Cover for the back half of a fogging robot's body, 200 a year. Sizes in mm; heights from the floor, the rest from the upright axis.

It meets the front half in the plane through the axis, on an outline between heights 370 and 1,062: flat to 134 either side, then sloping 28 inward by 170. There the side panels begin, ovals of radius 162 about heights 560 and 872. A round neck of radius 150 enters from below.

A 63 mast stands 40 behind the axis. The filler door is 130 wide, curved at radius 190 about height 872, and runs from height 850 to 58° up the crown. Its hinge has M4 screws at ±28, height 837.5. Two switches have 19 necks: one on the crown, 105 left, leaning back 12°; one facing back, 108 left, height 800.

Four ABS blocks meet its slopes from inside at heights 600 and 840. Screws 143 behind the axis hold them to the frames behind the side panels.

People push it with 50 N, and disinfectant settles on it. Other parts seal the crown: a bezel with an O-ring, bonded on round the mast, flanges and a gasket under the seam, and sponge strips on the side frames. What runs in round the filler door falls into a well with a drain hose.

At 200 a year a shell about 680 mm tall is a job for vacuum forming, so I take ABS with a 2.5 mm wall. The shape opens fully toward the seam and has no undercut, so it lifts straight off the tool. The edge between back and bevel is blended at 40 mm, which keeps the sheet from thinning there.

All openings are cut afterwards. Trimmed edges vary, so the shell stops 0.3 mm short of the seam plane and of each side panel. The filler opening leaves 1 mm at the door's sides and foot, and 1.7 mm along the crown at its top, where the edge is cut level. At the corners the gap grows to 2.7 mm, as the door is rounded at 8 mm and the opening at 5 mm. The mast gets a 67 mm hole, 2 mm clear all round, and the neck a radius of 152.5 mm. Switches sit in 19.5 mm holes and hinge screws in 4.5 mm ones.

There are no fixing holes in the visible surface; the shell is held from inside, by bonding to the four blocks, and comes off with them.

The part in CadQuery (millimetres):

```python
"""Rear shell."""

import math
import cadquery as cq

SHEET = 3.04
PLATE = 4.76
THICK = 6.35
WALL, TRIM = 2.5, 0.3  # formed covers and the play at their trimmed edges
CLEAR = {3: 3.4, 4: 4.5, 5: 5.5, 6: 6.6, 8: 9}  # clearance holes, ISO 273
SIDES = (1, -1)  # the robot's left, then its right


def sin(degrees):
    return math.sin(math.radians(degrees))


def cos(degrees):
    return math.cos(math.radians(degrees))


CASTOR_H, BASE_POST_L, GAP_POST_L, WAIST_POST_L = 68, 103.5, 46, 228
CHASSIS_Z = CASTOR_H
CHASSIS_TOP = CHASSIS_Z + THICK
TOP_PLATE_Z = CHASSIS_TOP + BASE_POST_L
TOP_PLATE_TOP = TOP_PLATE_Z + PLATE
WAIST_PLATE_Z = TOP_PLATE_TOP + GAP_POST_L
WAIST_PLATE_TOP = WAIST_PLATE_Z + SHEET
SHELF_Z = WAIST_PLATE_TOP + WAIST_POST_L
SWITCH_HOLE = 19.5
DOOR_R = 4
DOOR_GAP = 1
BODY_R, BODY_LOW, BODY_HIGH = 190, 560, 872
BODY_X, FLAT_X, BEVEL_BLEND, PANEL_R, SEAM, NECK_HOLE_R = 170, 134, 40, 162, 0.6, 152.5
KEY_X, KEY_LEAN = 105, 12
KEY = cq.Plane(
    (KEY_X, BODY_R * sin(KEY_LEAN), BODY_HIGH + BODY_R * cos(KEY_LEAN)),
    (1, 0, 0),
    (0, sin(KEY_LEAN), cos(KEY_LEAN)),
)
RELEASE_AT = (108, 800)  # the brake release button, where a hand pushes the robot
FILLER_DOOR_W = 130
FILLER_DOOR_ARC = 58
HINGE_Z = 849.5
FILLER_DOOR_Z = HINGE_Z + DOOR_GAP / 2
HINGE_HOLES = [(side * 28, 12) for side in SIDES]
MAST_Y = 40
MAST_HOLE = 67
HEAD_TOP = 1350
REACH = 12  # of the wall drills, to each side of the surface


def body_section(inset=0):
    """Half the body's section; its bevels run on past the side panels."""
    bevel = math.atan2(BODY_R - PANEL_R, BODY_X - FLAT_X)
    far = BODY_X + 15 - inset
    flat, top = FLAT_X - inset * math.tan(bevel / 2), BODY_R - inset
    edge = top - (far - flat) * math.tan(bevel)
    corners = [(-far, 0), (far, 0), (far, edge), (flat, top), (-flat, top), (-far, edge), (-far, 0)]
    return cq.Sketch().polygon(corners).vertices(">Y").fillet(BEVEL_BLEND - inset).reset()


def oval(inset=0):
    """The rear half of the solid under the body's shells."""
    section = body_section(inset)
    low = cq.Workplane("XY", origin=(0, 0, BODY_LOW)).placeSketch(section)
    high = cq.Workplane("XY", origin=(0, 0, BODY_HIGH)).placeSketch(section)
    return (
        low.extrude(BODY_HIGH - BODY_LOW)
        .union(high.revolve(90, (0, 0, 0), (1, 0, 0)))
        .union(low.revolve(90, (0, 0, 0), (-1, 0, 0), combine=False))
    )


def shell_room():
    """Where the rear shell is left after trimming."""
    return (
        cq.Workplane("XY", origin=(0, SEAM / 2 + 150, 0))
        .box(2 * (BODY_X - TRIM), 300, 1200, centered=(True, True, False))
        .cut(cq.Workplane("XY").circle(NECK_HOLE_R).extrude(SHELF_Z))
    )


def filler_opening():
    """Width, height, corner and middle of the rear shell's opening."""
    low, high = FILLER_DOOR_Z - DOOR_GAP, round(BODY_HIGH + BODY_R * sin(FILLER_DOOR_ARC)) + DOOR_GAP
    return FILLER_DOOR_W + 2 * DOOR_GAP, high - low, DOOR_R + DOOR_GAP, (low + high) / 2


width, height, corner, middle = filler_opening()
opening = (
    cq.Workplane("XZ", origin=(0, 250, middle))
    .rect(width, height)
    .extrude(200)
    .edges("|Y")
    .fillet(corner)
)
mast = cq.Workplane("XY", origin=(0, MAST_Y, BODY_HIGH)).circle(MAST_HOLE / 2).extrude(HEAD_TOP - BODY_HIGH)
key = cq.Workplane(KEY).circle(SWITCH_HOLE / 2).extrude(REACH, both=True)
release = (
    cq.Workplane("XZ", origin=(0, BODY_R, 0))
    .pushPoints([RELEASE_AT])
    .circle(SWITCH_HOLE / 2)
    .extrude(REACH, both=True)
)
hinge = (
    cq.Workplane("XZ", origin=(0, BODY_R, 0))
    .pushPoints([(x, HINGE_Z - z) for x, z in HINGE_HOLES])
    .circle(CLEAR[4] / 2)
    .extrude(REACH, both=True)
)

result = (
    oval()
    .cut(oval(WALL))
    .intersect(shell_room())
    .cut(opening)
    .cut(mast)
    .cut(key)
    .cut(release)
    .cut(hinge)
)
```
